On our rail cart, an upright steel leg 12 mm thick backs each wheel housing. Its lower end hangs free below the girder and needs a prop.

Datum: the leg's back face (x = 0) and the floor (z = 0).
- The leg's foot is at z = 25. Nothing may hang lower.
- The girder's bottom flange has its underside at z = 87 and runs away from x = 0. A 15 mm web stands on it, directly above your part.
- An M20 bolt leaves the leg at z = 60, 3.5 mm beside the web's middle plane, and projects up to 32 mm. Its washer is 37 across and its lock nut 24 high. Both go on from the side, past the bolt's end.

Load: 4.3 kN along x, either way, at the leg's foot. Indoors, dusty. 800 a year.

The prop has to reach the leg's foot without blocking the nut. I cut it from 15 mm S235 plate by plasma and weld it in line with the web above, so the force goes straight into the girder.

The window is 58 deep, because the nut must clear the bolt's end: 32 + 24 = 56. It runs from z = 35 up to the flange, which leaves 6.5 under the washer. Its inner corner has a radius of 8.

Below the window a strip 10 high reaches the leg. It works in plain push and pull: 4300 N over 10 x 15 mm is 29 MPa. Behind the window the plate meets the flange over 120 mm, plenty of weld length. The back edge slopes from 127 at the foot to 178 at the flange, as the foot needs no more length.

CAD program (build123d, mm):

```python
"""Toe plate, drawn lying flat. x counts from the leg's back face, y is the height above the floor (the brief's z), and z = 0 is the plate's middle plane. The window gives room to the bolt's nut."""

from build123d import *

WEB_T = 15
SOLE_Z = 87
SEAT_FOOT = 25
WINDOW_H = 58
WINDOW_R = 8
TOE_L, TOE_FOOT_L, TOE_WINDOW_Z = 178, 127, 35


def outline(points, plane=Plane.XY):
    """A sketch through these corners; a third number rounds that corner."""
    corners = [p[:2] for p in points]
    if sum(a[0] * b[1] - a[1] * b[0] for a, b in zip(corners, corners[1:] + corners[:1])) < 0:
        corners.reverse()
    with BuildSketch(plane) as sketch:
        Polygon(*corners, align=None)
        for x, y, radius in [p for p in points if len(p) == 3]:
            fillet(sketch.vertices().sort_by_distance((x, y, 0))[0], radius)
    return sketch.sketch


with BuildPart() as part:
    extrude(outline([(0, SEAT_FOOT), (TOE_FOOT_L, SEAT_FOOT), (TOE_L, SOLE_Z), (WINDOW_H, SOLE_Z), (WINDOW_H, TOE_WINDOW_Z, WINDOW_R), (0, TOE_WINDOW_Z)]), WEB_T / 2, both=True)

result = part.part
```
